The outer end of each arm of a folding drone is an open tube inside a clamped mount. It needs closing against dirt and rain, and it takes the knocks when the drone is loaded into a van.

- Datum: the flush end face of tube and mount, on the tube's axis.
- Tube bore 32 mm. The mount around it is 41 mm across, with a rail 22 mm wide on top.
- Two 2.9 x 13 mm tapping screws, one from each side, come in horizontally 7 mm inboard of the datum. They pass through mount and tube, with their heads seated on the mount's 41 mm surface.
- No flight load passes through the part.
- It must come off with a screwdriver, since a seal on the tube is renewed over this end.
- Six per drone, 300 a year.

Nothing here carries flight load, so the part can be light plastic. PA12, printed from powder, is tough enough for knocks and needs no mould for 300 a year.

A spigot 31.6 mm across and 14 mm long enters the tube with 0.2 mm all round. It is hollow, with a 20 mm bore, so its wall is 5.8 mm. The screws cut their thread there, in 2.3 mm holes. From a head at 20.5 mm radius, a 13 mm screw reaches in to 7.5 mm, so it uses the whole wall.

Outside, the cap continues the mount's 41 mm diameter for 11 mm, which leaves no step at the sides or below. It is dished to 34 mm, down to a 2 mm floor that closes the tube. The rim around the dish takes the knocks ahead of the tube. A 15 x 3.5 mm slot goes through the rim on each side.

The part in CadQuery (millimetres):

```python
"""End cap."""

import cadquery as cq

PLUG_D = 31.8
MOUNT_OUT = 39
MOUNT_D = 41
CAP_L, CAP_SPIGOT, CAP_CUP, CAP_SCREW = 11, 14, 34, 32

r = PLUG_D / 2 - 0.1
# (place along the axis, radius)
profile = [
    (-CAP_SPIGOT, 10),
    (-CAP_SPIGOT, r - 1),
    (1 - CAP_SPIGOT, r),
    (0, r),
    (0, MOUNT_D / 2),
    (CAP_L - 1, MOUNT_D / 2),
    (CAP_L, MOUNT_D / 2 - 1),
    (CAP_L, CAP_CUP / 2),
    (2, CAP_CUP / 2),
    (2, 0),
    (0, 0),
    (0, 10),
]
cap = cq.Workplane("XZ").polyline(profile).close().revolve(360, (0, 0, 0), (1, 0, 0))

slots = cq.Workplane("XZ").center(CAP_L / 2, 0).slot2D(15, 3.5, 90).extrude(25, both=True)
screw_holes = (
    cq.Workplane("XZ")
    .center(CAP_SCREW - MOUNT_OUT, 0)
    .circle(2.3 / 2)
    .extrude(25, both=True)
)

result = cap.cut(slots).cut(screw_holes)
```
